- Holds a 200 W servo, shaft down, over a belt drive in a robot arm. Two alike per arm, 1,200 a year.
- Datum: motor axis, tops of the posts at z 0, x toward the driven pulley; mm.
- Motor: 60 square, standing on top; Ø50 spigot 3 high; four holes for M4 on Ø70, at 45°; flange 8 thick.
- Posts: four, Ø14, with M5 threads at x −8 and 20, y ±48. They run down well below z 0.
- The belt is endless. The motor has to go in with it slack, then be drawn back by up to 3 mm and held.
- Belt pull up to 118 N at peak.
- Room between neighbours: x −40 to +40.
- Dry indoor air.

A flat motor seat with a way to tension the belt can be one sheet part. It is laser-cut from 4 mm DC01, bent, drilled, tapped and zinc plated.

The motor's spigot drops into an Ø50.3 hole, and its M4 screws go straight into the plate. Four millimetres of steel gives them a full diameter of thread, so no nuts are needed underneath.

Four slots over the posts allow 3 mm of travel each way. Two tabs at the rear are bent down in one stroke, each with an M4 thread 9 mm below the plate, in line with the rear posts. A screw through each tab pushes on its post and draws the plate back, and a nut locks it. The tabs stand 11 mm behind the posts. Round reliefs at their roots keep the bend clear of the plate's middle.

CAD program (CadQuery, mm):

```python
"""Motor plate."""

import math
import cadquery as cq


def polar(r, angle):
    return r * math.cos(math.radians(angle)), r * math.sin(math.radians(angle))


def circle_of(d, count, start=0, x=0):
    """Evenly spaced places on a circle whose centre lies at x."""
    return [(x + u, v) for u, v in (polar(d / 2, start + 360 * k / count) for k in range(count))]


def both_sides(xs, y):
    return [(x, side * y) for side in (1, -1) for x in xs]


CLEAR = {3: 3.4, 4: 4.5, 5: 5.5, 6: 6.6, 8: 9}
MOTOR_200_SPIGOT, MOTOR_200_PCD = 50, 70
POST_Y = 48
POST_XS = (-8, 20)
PLATE_T, PLATE_FRONT, PLATE_BACK, PLATE_Y, PLATE_BEND, SLOT_TRAVEL = 4, 33, -32, 57, 3, 3
TAB_X, TAB_Y, TAB_RELIEF, TAB_DROP, TAB_SCREW_DROP = -26, 39, 4, 17, 9

MOTOR_200_HOLES = circle_of(MOTOR_200_PCD, 4, 45)


def motor_plate_flat(tab_end):
    """The plate's flat part, with its two tabs running out to x = tab_end."""
    root, inner = TAB_X + PLATE_BEND + 2, TAB_Y - TAB_RELIEF
    relief_x, relief_y = root + TAB_RELIEF / 2, (TAB_Y + inner) / 2
    return (
        cq.Workplane("XY")
        .moveTo(PLATE_FRONT, -PLATE_Y)
        .lineTo(PLATE_FRONT, PLATE_Y)
        .lineTo(tab_end, PLATE_Y)
        .lineTo(tab_end, TAB_Y)
        .lineTo(root, TAB_Y)
        .threePointArc((relief_x, relief_y), (root, inner))
        .lineTo(PLATE_BACK, inner)
        .lineTo(PLATE_BACK, -inner)
        .lineTo(root, -inner)
        .threePointArc((relief_x, -relief_y), (root, -TAB_Y))
        .lineTo(tab_end, -TAB_Y)
        .lineTo(tab_end, -PLATE_Y)
        .close()
        .extrude(PLATE_T)
        .edges("|Z and (>X or <X)")
        .fillet(3)
        .faces(">Z")
        .workplane(origin=(0, 0, 0))
        .hole(MOTOR_200_SPIGOT + 0.3)
        .pushPoints(both_sides(POST_XS, POST_Y))
        .slot2D(CLEAR[5] + 2 * SLOT_TRAVEL, CLEAR[5])
        .cutThruAll()
        .pushPoints(MOTOR_200_HOLES)
        .hole(4)
    )


def bent_tab(y):
    """A tab bent down from the plate, running from y towards -y."""
    bend_x, bend_z = TAB_X + PLATE_BEND, -PLATE_BEND
    u, v = polar(PLATE_BEND, 135)
    outer_u, outer_v = polar(PLATE_BEND + PLATE_T, 135)
    return (
        cq.Workplane("XZ", origin=(0, y, 0))
        .moveTo(bend_x, 0)
        .threePointArc((bend_x + u, bend_z + v), (TAB_X, bend_z))
        .lineTo(TAB_X, -TAB_DROP)
        .lineTo(TAB_X - PLATE_T, -TAB_DROP)
        .lineTo(TAB_X - PLATE_T, bend_z)
        .threePointArc((bend_x + outer_u, bend_z + outer_v), (bend_x, PLATE_T))
        .close()
        .extrude(PLATE_Y - TAB_Y)
    )


plate = motor_plate_flat(TAB_X + PLATE_BEND)
for y in (PLATE_Y, -TAB_Y):
    plate = plate.union(bent_tab(y))

tab_screws = (
    cq.Workplane("YZ", origin=(TAB_X - PLATE_T, 0, 0))
    .pushPoints([(POST_Y, -TAB_SCREW_DROP), (-POST_Y, -TAB_SCREW_DROP)])
    .circle(4 / 2)
    .extrude(PLATE_T)
)

result = plate.cut(tab_screws)
```
